The nylon output shaft of a waterproof RC steering servo needs an upper bearing in the glass-filled nylon cover. Taking z = 0 at the mouth of the cover's seat, the seat is 8.8 mm in diameter and 1.45 mm deep, and an O-ring gland of 7.5 mm opens above it; the shaft's journal is 6.0 mm, with a shoulder 7.6 mm across at z -1.2. A gear wheel of 7.1 mm tip radius turns 11.1 mm to one side, up to z -0.25. The bearing sees about 60 N at stall, in slow swings of up to 95 degrees each way, must leave little play at the steering arm, and is needed 100,000 times a year.

Acetal runs well on nylon, and at this load a plain moulded ring is enough.

The seat alone is short: 1.45 mm of depth. A skirt reaches 1.05 mm below the cover, which brings the bearing length to 2.35 mm after the lead-in, and the pressure to 60 / (6 x 2.35) = 4.3 MPa. The skirt is 7.6 mm outside, the same as the shaft's shoulder, because the wheel beside it leaves only 4.0 mm of radius. It ends 0.15 mm above that shoulder and so limits the shaft's lift.

The outside is 8.83 mm, a press of 0.03 mm. Pressing closes the bore by about as much, so it is moulded at 6.08 mm and ends near 6.05, with 0.05 mm of play. The flat upper face is the floor of the O-ring's gland. The mould parts at the step, with its gate away from the bore.

CAD program (FreeCAD, mm):

```python
"""Output bushing. Pressed into the cover above z = 0, where its upper face is the floor of the seal's gland; its skirt reaches down beside the gear wheel."""

import FreeCAD as App
import Part
from FreeCAD import Vector

FINE_LEAD_IN = 0.15
JOURNAL_PLAY = 0.08
BUSH_GRIP = 0.03
JOURNAL_D = 6.0
HUB_D = 7.6
BUSH_D, BUSH_L, BUSH_SKIRT_L = 8.8, 1.45, 1.05


def section(*corners):
    """Half section of a round feature about z, from (radius, z) corners."""
    points = [Vector(r, 0, z) for r, z in corners]
    return Part.Face(Part.makePolygon(points + points[:1]))


inner, outer, skirt, edge = (JOURNAL_D + JOURNAL_PLAY) / 2, (BUSH_D + BUSH_GRIP) / 2, HUB_D / 2, FINE_LEAD_IN
bushing = section(
    (inner + edge, -BUSH_SKIRT_L), (skirt, -BUSH_SKIRT_L), (skirt, 0), (outer, 0), (outer, BUSH_L - edge),
    (outer - edge, BUSH_L), (inner, BUSH_L), (inner, edge - BUSH_SKIRT_L)).revolve(Vector(0, 0, 0), Vector(0, 0, 1), 360)

result = bushing
Part.show(result)
```
